Between a gearmotor and an omni wheel sits this coupling, which passes 1.2 N·m and up to 69 N of wheel load, and lets the wheel come off without disturbing the shaft joint. From a collar 8.6 mm across on the motor's shaft, the datum, the 6 mm shaft runs on for 18 mm with a flat that leaves 5.5 mm; the wheel's body begins 9 mm out and is 19 mm thick, with a seat 14.2 mm across and two flats 12.2 mm apart, and a 20 mm washer under an M5 screw presses on its far side. Around the first 9 mm the wheel leaves a recess of 25 mm; yearly need is 2,000.

The shaft joint and the wheel joint must come apart separately, so the hub has a collar for one and a spigot for the other. It is turned from aluminium 6061 bar, since nearly all of it is round; two flats are milled afterwards.

The collar is 20 mm across and 9 mm long. It stops on the shaft's collar and sets the wheel's distance. It also clears the recess by 2.5 mm all round and gives two M4 set screws 7 mm of thread. One screw bears on the shaft's flat, the other at a right angle to it.

The spigot is 14 mm across with flats 12 mm apart, 0.2 mm under the seat, so the wheel slides on by hand. With the flats, the drive does not depend on the screw's friction. It is 18.5 mm long, half a millimetre less than the wheel's body, so the washer clamps the wheel and not the spigot's end. The 6 mm bore is 19 mm deep, which takes the whole shaft, and the M5 thread follows.

CAD program (FreeCAD, mm):

```python
"""Hub: z = 0 at the shoulder, 9 mm out from the shaft's collar, and the spigot toward +z."""

import FreeCAD as App
import Part
from FreeCAD import Vector

SHAFT_D = 6
ROLLER_D = 19
ROW_Z = ROLLER_D / 2  # half the thickness of the wheel's body
COLLAR_D, COLLAR_L = 20, 9
SPIGOT_D = 14
SPIGOT_FLATS = 12
SPIGOT_L = 2 * ROW_Z - 0.5
HUB_CHAMFER, HUB_THREAD = 0.5, 5
HUB_BORE_END = 10  # where the shaft's bore ends and the thread begins
SET_SCREW_Z = -COLLAR_L / 2
SET_SCREW_D = 4


def set_screw_ways():
    """Outward along +y, on the shaft's flat, and along +x."""
    return [Vector(0, 1, 0), Vector(1, 0, 0)]


hub = Part.makeCylinder(COLLAR_D / 2, COLLAR_L, Vector(0, 0, -COLLAR_L))
hub = hub.fuse(Part.makeCylinder(SPIGOT_D / 2, SPIGOT_L)).removeSplitter()
ends = [e for e in hub.Edges
        if e.CenterOfMass.z < -COLLAR_L + 0.01 or e.CenterOfMass.z > SPIGOT_L - 0.01]
hub = hub.makeChamfer(HUB_CHAMFER, ends)

bore = Part.makeCylinder(SHAFT_D / 2, COLLAR_L + HUB_BORE_END, Vector(0, 0, -COLLAR_L))  # 6 H7 for the motor shaft
hub = hub.cut(bore)
hub = hub.cut(Part.makeCylinder(HUB_THREAD / 2, SPIGOT_L, Vector(0, 0, HUB_BORE_END)))
bore_edge = [e for e in hub.Edges
             if e.CenterOfMass.z < -COLLAR_L + 0.01 and abs(e.Curve.Radius - SHAFT_D / 2) < 0.01]
hub = hub.makeChamfer(HUB_CHAMFER, bore_edge)

for y in (-SPIGOT_FLATS / 2 - SPIGOT_D, SPIGOT_FLATS / 2):
    hub = hub.cut(Part.makeBox(SPIGOT_D, SPIGOT_D, SPIGOT_L, Vector(-SPIGOT_D / 2, y, 0)))
for way in set_screw_ways():
    hub = hub.cut(Part.makeCylinder(SET_SCREW_D / 2, COLLAR_D, Vector(0, 0, SET_SCREW_Z), way))

result = hub.removeSplitter()
Part.show(result)
```
